- Covers a toothed belt on the outer side of a robot's wrist.
- Datum: the joint face, with the origin on the front pulley's axis. The rear pulley is at x = −288.
- The joint face is one plane: a reducer flange of radius 112 with a rim round it to radius 119, running back to a radius of 75 about the rear pulley.
- M6 threads: six at radius 102, at ±22.5°, ±67.5° and ±112.5°; two at −154, ±82.5; four at radius 65 about the rear pulley, at ±98° and ±152°.
- Pulleys are 82 mm across. Shaft ends stand 32 mm off the face.
- Reducer screw heads lie sunk in the flange at radius 102.
- The belt should be visible without taking the cover off.
- No load but knocks. Scale, heat and spray, IP65.
- 300 a year.

The cover is a shallow pear-shaped dish that sits in hot scale and gets knocked, so I cast it in aluminium A356 in sand. Only the joint face is milled, and the screw seats are spot-faced.

The inside is 35 mm deep, 3 mm over the shaft ends, under a 6 mm roof. The rim is 27 mm wide at the front and 20 at the tail. At the front it runs from radius 92 to 119, so it closes over the sunk reducer screws and seals on the flange and the casting round it.

Twelve M6 screws pass through 32 mm of rim, with their heads let into the top. The top edge has a 9 mm radius. A tapped M18 hole in the side wall near the tail gives a look at the belt and is shut with a plug. A round 5 mm boss stands on the roof over the front pulley.

The part in CadQuery (millimetres):

```python
"""Long cheek cover."""

import math
import cadquery as cq

CLEAR = {3: 3.4, 4: 4.5, 5: 5.5, 6: 6.6, 8: 9, 10: 11, 12: 13.5, 16: 17.5, 20: 22, 24: 25}  # ISO 273


def polar(r, angle):
    return r * math.cos(math.radians(angle)), r * math.sin(math.radians(angle))


PLUG_THREAD = 18
CHEEK_R = 112
TAIL_R = 75
LONG_CHEEK_R = 119  # a wall runs all round the A5 reducer's flange, and the long cover seals on it
COVER_H, COVER_ROOM, COVER_RIM, COVER_CAP = 41, 35, 21, 46
A5_APEX = -288


def pear(r0, distance, r1, z):
    """The outline round a circle at the origin and another on -x."""
    a = 90 + math.degrees(math.asin((r0 - r1) / distance))
    (x0, y0), (x1, y1) = polar(r0, a), polar(r1, a)
    x1 -= distance
    return (
        cq.Workplane("XY", origin=(0, 0, z))
        .moveTo(x0, -y0)
        .threePointArc((r0, 0), (x0, y0))
        .lineTo(x1, y1)
        .threePointArc((-distance - r1, 0), (x1, -y1))
        .close()
        .val()
    )


def cover_screws(length):
    front, tail = CHEEK_R - 10, TAIL_R - 10
    half = [*[polar(front, 22.5 + 45 * k) for k in range(3)], (-length / 2 - 10, (front + tail) / 2 - 1), *[(u - length, v) for u, v in (polar(tail, 98), polar(tail, 152))]]
    return half + [(u, -v) for u, v in half]


COVER_PLUG = cq.Plane(origin=(-266, 78, 17), xDir=(*polar(1, 7), 0), normal=(*polar(1, 97), 0))  # a look at the belt


def cover_loft(length, radius, *layers):
    wires = [pear(radius - inset, length, TAIL_R - inset, z) for z, inset in layers]
    return cq.Workplane(obj=cq.Solid.makeLoft(wires, True))


def cover_room(length):
    return cover_loft(length, CHEEK_R, (-3, COVER_RIM - 1), (COVER_ROOM - 3, COVER_RIM + 1), (COVER_ROOM, COVER_RIM + 4))


def cover_body(length):
    cap = cq.Solid.makeCone(180 / 2, 170 / 2, COVER_CAP - COVER_H + 1, cq.Vector(0, 0, COVER_H - 1))
    return (
        cover_loft(length, LONG_CHEEK_R, (-3, 0), (COVER_H, 2))
        .faces(">Z").edges().fillet(9)
        .union(cq.Workplane(obj=cap))
    )


length = -A5_APEX

flat = cq.Workplane("XY", origin=(-130, 0, -8)).box(560, 290, 8, centered=(True, True, False))
plug = cq.Workplane(COVER_PLUG).workplane(offset=1).circle(PLUG_THREAD / 2).extrude(-29)

cover = (
    cover_body(length)
    .cut(cover_room(length))
    .cut(flat)
    .copyWorkplane(cq.Workplane("XY", origin=(0, 0, COVER_H)))
    .pushPoints(cover_screws(length))
    .cboreHole(CLEAR[6], 11, 9)
    .cut(plug)
)

result = cover
```
